Final gear of a steering servo, carrying the horn. Height 0 is the rim of the lower bearing.

- Lower bearing: 3.2 mm bore, 2.45 deep; its rim takes thrust.
- Upper bearing: 6 mm bore, 6.55 to 9.05.
- Horn: 25-tooth, 5.9 mm spline from 9.05 to 11.95; 2.6 mm self-tapping screw.
- Driver, 8.1 mm away: 9 teeth, module 0.5, 25°, shift 0.3, from 2.4 to 6.45; ratio 2.56:1. On its axis a wheel 11.9 across turns from 0.2 to 2.4.
- Potentiometer shaft to turn without play: 1.5 mm, flatted to 1.15, top at 2.55.
- Stops: near faces at ±120°, in a groove 7.7 to 10.8 across, from 6.65 to 7.95. Travel ±100°.
- Side walls 12.7 apart.
- 0.26 N·m at stall; damp at times; 200,000 a year.

Wheel, journal, spline, stem and stop lug share one axis, so one PA6-GF30 moulding keeps them true and needs no joint. The 23-tooth wheel is 12.4 mm across and 3.85 mm thick. Its teeth carry 0.26 / 0.00575 = 45 N.

Journal and stem have 0.06 mm of play, and swelling may use up half of the journal's. The thrust shoulder is 4.1 mm across because the neighbouring wheel's tips pass 2.15 mm from this axis.

A 40° lug on the wheel turns ±100° between stops at ±120°. Its stop force is 0.26 / 0.0046 = 57 N.

The potentiometer's socket fits the flat, and a crush rib opposite presses the shaft onto it by 0.04 mm, which takes out the play. Above it the horn screw's hole is 6.5 mm deep, with 1.1 mm of solid between them.

The wheel is cored to a 1.4 mm web with four ribs against sinking. The pin gates lie on the web's underside, in the 1.6 mm wide pockets between the ribs, clear of the running faces. The stem's free end has no room for one: the socket leaves a ring of 0.5 to 0.9 mm there.

The model, in CadQuery:

```python
"""Output gear.

z = 0 is the wheel's underside, 2.6 mm above the lower bearing's rim. The heights among the constants count from the case's bottom, where that rim is at 20.85."""

import math
import cadquery as cq

HEIGHT = 32.8
DRAFT = 0.6
INNER_R = 0.3
PLAY, SNUG = 0.05, 0.02  # a side, between pieces that locate each other, and in sockets
LEAD_IN = 0.15
BOSS_H = 29.9
MODULES, PRESSURE_ANGLES = (0.3, 0.3, 0.4, 0.5), (20, 20, 25, 25)
PINION_ADDENDUM, WHEEL_ADDENDUM, TIP_CLEARANCE = 0.85, 1, 0.25  # in modules
BACKLASH = (0.02, 0.02, 0.02, 0.025)
WHEEL_TEETH, WHEEL_SHIFTS = (37, 39, 28, 23), (-0.55, -0.1, -0.12, -0.09)
WHEEL_FACES = (0.8, 1.4, 2.2, 3.85)
WHEEL_H = (17.15, 19.45, 21.05, 23.45)  # the wheels' undersides
SPLINE_TEETH, SPLINE_D, SPLINE_ROOT, SPLINE_LAND = 25, 5.9, 5.4, 0.2
HORN_HOLE, HORN_HOLE_DEPTH = 2.1, 6.5  # for a 2.6 mm self-tapping horn screw
BEARING_PLAY = 0.06  # on the diameter; the moulds' journals and cores are lapped to it after the first shots
COLLAR_BORE = 6
STEM_BORE, STEM_H, STEM_SHOULDER_D = 3.2, 19, 4.1  # the lower bearing; the shoulder takes the thrust, and the stem's end runs free
PEDESTAL_H = 20.85
HUB_D, RIM_BORE, OUTPUT_WEB, RIB_T = 4.4, 7.6, 1.4, 0.8
LUG_R, LUG_ANGLE, LUG_TOP = (4.05, 5.1), 40, 28.55
POT_SHAFT_D = 1.5
POT_FLAT = 1.15
SOCKET_TOP, CRUSH_RIB_D, CRUSH = 25.2, 0.5, 0.04  # the shaft's socket in the output gear
SLOPE = math.tan(math.radians(DRAFT))


def rising(z):
    """The level plane at height z, facing up."""
    return cq.Workplane("XY", origin=(0, 0, z))


def polar(r, angle):
    """The point at radius r, angle degrees from +x."""
    return r * math.cos(math.radians(angle)), r * math.sin(math.radians(angle))


def gear_outline(stage, teeth, shift, addendum, dedendum, turn=0.0):
    """An involute spur gear with round roots; its first tooth stands turn degrees from +x."""
    module, angle = MODULES[stage], math.radians(PRESSURE_ANGLES[stage])
    pitch = module * teeth / 2
    base, root, tip = pitch * math.cos(angle), pitch - module * (dedendum - shift), pitch + module * (addendum + shift)
    foot = root + module / 4
    start = max(foot, base)

    def flank(r, side, middle):
        roll = math.acos(min(base / r, 1))
        half = (math.pi / 2 + 2 * shift * math.tan(angle) - BACKLASH[stage] / module) / teeth + math.tan(angle) - angle - math.tan(roll) + roll
        return polar(r, middle + side * math.degrees(half))

    radii, step = [start + (tip - start) * (k / 4) ** 1.5 for k in range(5)], 360 / teeth
    gear = cq.Workplane("XY").moveTo(*flank(foot, -1, turn))
    for middle in (turn + k * step for k in range(teeth)):
        if foot < start:
            gear = gear.lineTo(*flank(start, -1, middle))
        gear = (
            gear.spline([flank(r, -1, middle) for r in radii[1:]], includeCurrent=True)
            .threePointArc(flank(tip, 0, middle), flank(tip, 1, middle))
            .spline([flank(r, 1, middle) for r in radii[-2::-1]], includeCurrent=True)
        )
        if foot < start:
            gear = gear.lineTo(*flank(foot, 1, middle))
        gear = gear.threePointArc(flank(root, 0, middle + step / 2), flank(foot, -1, middle + step))
    return gear.close()


def wheel_outline(stage):
    """A wheel with a gap toward -x, and toward +x too if its teeth are even."""
    teeth = WHEEL_TEETH[stage]
    return gear_outline(stage, teeth, WHEEL_SHIFTS[stage], WHEEL_ADDENDUM, PINION_ADDENDUM + TIP_CLEARANCE, 180 + 180 / teeth)


def pot_shaft_outline(z, room=0.0):
    """The flatted end of the potentiometer's shaft, at height z; room widens its round side."""
    r, flat = POT_SHAFT_D / 2 + room, POT_FLAT - POT_SHAFT_D / 2
    y = math.sqrt(r**2 - flat**2)
    return rising(z).moveTo(flat, -y).lineTo(flat, y).threePointArc((-r, 0), (flat, -y)).close()


face, neck, height = WHEEL_FACES[3], BOSS_H - WHEEL_H[3], HEIGHT - WHEEL_H[3]
step = 360 / SPLINE_TEETH
corners = ((SPLINE_ROOT, SPLINE_LAND / 2 - 0.5), (SPLINE_D, -SPLINE_LAND / 2), (SPLINE_D, SPLINE_LAND / 2), (SPLINE_ROOT, 0.5 - SPLINE_LAND / 2))
gear = (
    rising(neck)
    .polyline([polar(d / 2, (k + part) * step) for k in range(SPLINE_TEETH) for d, part in corners])
    .close()
    .extrude(height - neck)
)
# the horn's lead-in
gear = gear.intersect(
    cq.Solid.makeCone(SPLINE_ROOT / 2 + 0.1 + height - neck, SPLINE_ROOT / 2 + 0.1, height - neck, pnt=cq.Vector(0, 0, neck))
)

# wheel, journal and stop lug
gear = gear.union(cq.Workplane("XY").circle((COLLAR_BORE - BEARING_PLAY) / 2).extrude(neck))
gear = gear.union(wheel_outline(3).extrude(face))
inner, outer = LUG_R
lug = (
    rising(face)
    .moveTo(*polar(inner, -LUG_ANGLE / 2))
    .lineTo(*polar(outer, -LUG_ANGLE / 2))
    .threePointArc((outer, 0), polar(outer, LUG_ANGLE / 2))
    .lineTo(*polar(inner, LUG_ANGLE / 2))
    .threePointArc((inner, 0), polar(inner, -LUG_ANGLE / 2))
    .close()
    .extrude(LUG_TOP - WHEEL_H[3] - face)
)
gear = gear.union(lug)

# cored between hub and rim, with four ribs
core = (
    cq.Workplane("XY")
    .circle(RIM_BORE / 2)
    .circle(HUB_D / 2)
    .extrude(face - OUTPUT_WEB)
    .faces(">Z")
    .edges()
    .fillet(INNER_R)
)
gear = gear.cut(core)
for angle in (45, 135):
    gear = gear.union(
        cq.Workplane("XY").transformed(rotate=(0, 0, angle)).rect(RIM_BORE + RIB_T, RIB_T).extrude(face)
    )

# the stem and its thrust shoulder
foot, shoulder, stem = STEM_H - WHEEL_H[3], PEDESTAL_H + PLAY - WHEEL_H[3], (STEM_BORE - BEARING_PLAY) / 2
gear = gear.union(
    cq.Workplane("XZ")
    .polyline([
        (0, foot),
        (stem - LEAD_IN, foot),
        (stem, foot + LEAD_IN),
        (stem, shoulder),
        (STEM_SHOULDER_D / 2 + shoulder * SLOPE, shoulder),
        (STEM_SHOULDER_D / 2, 0),
        (0, 0),
    ])
    .close()
    .revolve(360, (0, 0, 0), (0, 1, 0))
)

# the socket that keys the potentiometer; a crush rib presses the shaft on its flat
crush_rib = (
    rising(foot)
    .center(CRUSH - (POT_SHAFT_D + CRUSH_RIB_D) / 2, 0)
    .circle(CRUSH_RIB_D / 2)
    .extrude(SOCKET_TOP - STEM_H)
)
gear = gear.cut(pot_shaft_outline(foot, 2 * SNUG).extrude(SOCKET_TOP - STEM_H).cut(crush_rib))
gear = gear.cut(pot_shaft_outline(foot).offset2D(LEAD_IN, "intersection").extrude(4 * LEAD_IN, taper=25))
gear = gear.cut(
    cq.Solid.makeCone(
        HORN_HOLE / 2 - HORN_HOLE_DEPTH * SLOPE, HORN_HOLE / 2, HORN_HOLE_DEPTH, pnt=cq.Vector(0, 0, height - HORN_HOLE_DEPTH)
    )
)

result = gear
```
